- Closes the rear of a rack server's supply chamber and holds two power supplies by their faces.
- Datum: x from the case's middle, y forward from the wall's outer face, h from the deck's supply-side face into the chamber. In use the deck is uppermost: h points down, and the wall's "top" flange lies lowest.
- Deck: 1.2 thick, begins at y 2.6. On its far side a card panel's outer face stands at y 14.9.
- Side walls: inner faces at x ±217.8. Cover rails: faces toward the deck at h 90.6, outward of x ±206.5.
- Bay 1, centre x −123, h 45.5: exchangeable plates on the outside, M3 screws at ±81 and ±32. A 150 x 86 supply may bear on the inside, its screws up to 69 off centre.
- Bay 2, centre x 42, h 45.5: 150 x 86 supply; screws at (−69, −37), (69, −37), (69, 27), (−45, 37).
- Worst load: a 2.5 kg supply on bay 1's plate, centre of mass 130 ahead of it.
- M4 earth terminal. Indoors. 3,000 a year.

The wall must tie deck, sides and cover rails together and still be mostly opening. I fold it from 1.2 mm galvanised sheet, punched on the turret. Bare zinc gives the earth terminal its contact.

Flanges turn forward on all four sides. The foot lies on the deck's far side and ends 0.3 short of the card panel. The side flanges are 40 high. The top one is 12.5 deep and runs on to 23 at the corners, where two rivets a side hold it to the rails.

Bay 1's opening is 143 wide: a 150 supply keeps 3.5 mm of wall to bear on at each side, and its screws at ±69 still pass. The opening runs out through the top bend, and an 8 mm strip of the flange ties the wall across it. Bay 2 has a 126 x 62 window and four 4 mm holes.

The hanging supply pulls 24.5 × 130 / 64 / 2 = 25 N on each plate screw. Tapped collars give those M3 threads 2.3 mm of length instead of 1.2.

The model, in OpenSCAD:

```openscad
// Rear wall. x and y are the brief's; z is its h + 172.

$fn = 96;

eps = 0.01;

W = 438;
H = 265;
T = 1.2;
OUT = W / 2;
IN = OUT - T;  // inner face of a side wall
FLAT = IN - 2 * T;  // where the bend of a flange that lies on a side wall begins
GAP = 0.3;
DECK = 172;  // supply-side face of the deck, the brief's h 0
UNDER = DECK - T;
RAIL_TOP = H - T;
RAIL_TAB = 206.5;
CORNER_RIVETS = [[211, 7], [211, 17.5]];
FOOT_RIVETS = [for (x = [-166, -14.5, 85]) [x, 7]];
REAR_RIVET = [8, 215];
EARTH = [150, 186];
DATUM = [-143.8, 28.4];
PAD_H = 2.5;
SUPPLY_X = [-123, 42];
SUPPLY_Z = DECK + PAD_H + 43;
ATX_WINDOW = [126, 62];
ATX_HOLES = [[-69, -37], [69, -37], [69, 27], [-45, 37]];  // the inset holes, and so the fan, away from the deck
BLANK_SCREWS = [for (p = ATX_HOLES) [SUPPLY_X[1], SUPPLY_Z] + p];
ADAPTER_SCREWS = [for (s = [-1, 1], z = [-32, 32]) [SUPPLY_X[0] + s * 81, SUPPLY_Z + z]];
PANEL_Y = DATUM[1] - 12.27;  // inner face of the card panel
M3 = [3, 1.1];  // tap, h
M4 = [4, 1.3];
SINK_RIVET = [6.1, 3.1, 120];  // d, hole, cone

top = RAIL_TOP - 1.5 * T;
foot = UNDER - T / 2;

function both(points) = [for (s = [-1, 1], p = points) [s * p[0], p[1]]];

function arc(centre, r, from, to, n = 24) =
    [for (i = [0:n]) let (a = from + (to - from) * i / n) centre + r * [cos(a), sin(a)]];

// Section of bent sheet, with its web on y = 0 from a to b and a flange at each end.
module fold(a, b, flange_a, flange_b) {
    bend_a = [a + 2 * T, 2 * T];
    bend_b = [b - 2 * T, 2 * T];
    polygon(concat(
        [[a, flange_a]],
        arc(bend_a, 2 * T, 180, 270),
        arc(bend_b, 2 * T, 270, 360),
        [[b, flange_b], [b - T, flange_b]],
        arc(bend_b, T, 360, 270),
        arc(bend_a, T, 270, 180),
        [[a + T, flange_a]]
    ));
}

// Extruded, tapped holes in the web, standing toward the inside.
module form(tool, points) {
    tap = tool[0];
    h = tool[1];
    difference() {
        union() {
            children();
            for (p = points)
                translate([p[0], T / 2, p[1]])
                    rotate([-90, 0, 0]) cylinder(d = tap + T, h = T / 2 + h);
        }
        for (p = points)
            translate([p[0], -T, p[1]])
                rotate([-90, 0, 0]) cylinder(d = tap, h = 3 * T + h);
    }
}

// Cutter through the web, drawn in x and z.
module rear() {
    rotate([90, 0, 0]) linear_extrude(9, center = true) children();
}

// Countersunk hole, upward from z = 0.
module sink_rivet() {
    slope = tan(SINK_RIVET[2] / 2);
    r = SINK_RIVET[0] / 2;
    translate([0, 0, -eps]) {
        cylinder(d = SINK_RIVET[1], h = 2 * T + eps);
        cylinder(r1 = r + eps * slope, r2 = 0, h = r / slope + eps);
    }
}

module wall() {
    // its foot backs the card panel's edge
    rotate([0, -90, 0])
        linear_extrude(2 * FLAT, center = true)
            fold(foot - T / 2, top + T / 2, PANEL_Y - T - GAP, 12.5);
}

module sides() {
    translate([0, 0, 195])
        linear_extrude(235 - 195)
            fold(-IN, IN, 15, 15);
}

module tabs() {
    for (p = both([[(FLAT + RAIL_TAB - 1) / 2, 17.5]]))
        translate([p[0], p[1], top])
            cube([FLAT - RAIL_TAB + 1, 11, T], center = true);
}

module supply() {
    rear()
        translate([SUPPLY_X[0], (DECK + 5 + H) / 2])
            square([2 * 71.5, H - DECK - 5], center = true);
}

// second ATX supply, 150 x 86
module blank() {
    rear()
        translate([SUPPLY_X[1], SUPPLY_Z - 1])
            offset(r = 2) offset(delta = -2) square(ATX_WINDOW, center = true);
}

module blank_screws() {
    rear()
        for (p = BLANK_SCREWS) translate(p) circle(d = 4);
}

module notch() {
    rear()
        translate([128, top - 4.5]) square([134 - 128, H - top + 4.5]);
}

module corner_rivets() {
    for (p = both(CORNER_RIVETS))
        translate(p) cylinder(d = 3.1, h = H);
}

module rear_rivets() {
    translate([-OUT, REAR_RIVET[0], REAR_RIVET[1]])
        rotate([0, 90, 0]) cylinder(d = 3.1, h = W);
}

module foot_rivets() {
    for (p = FOOT_RIVETS)
        translate([p[0], p[1], foot - T / 2]) sink_rivet();
}

form(M4, [EARTH])
    form(M3, ADAPTER_SCREWS)
        difference() {
            union() {
                wall();
                sides();
                tabs();
            }
            supply();
            blank();
            blank_screws();
            notch();
            corner_rivets();
            rear_rivets();
            foot_rivets();
        }
```
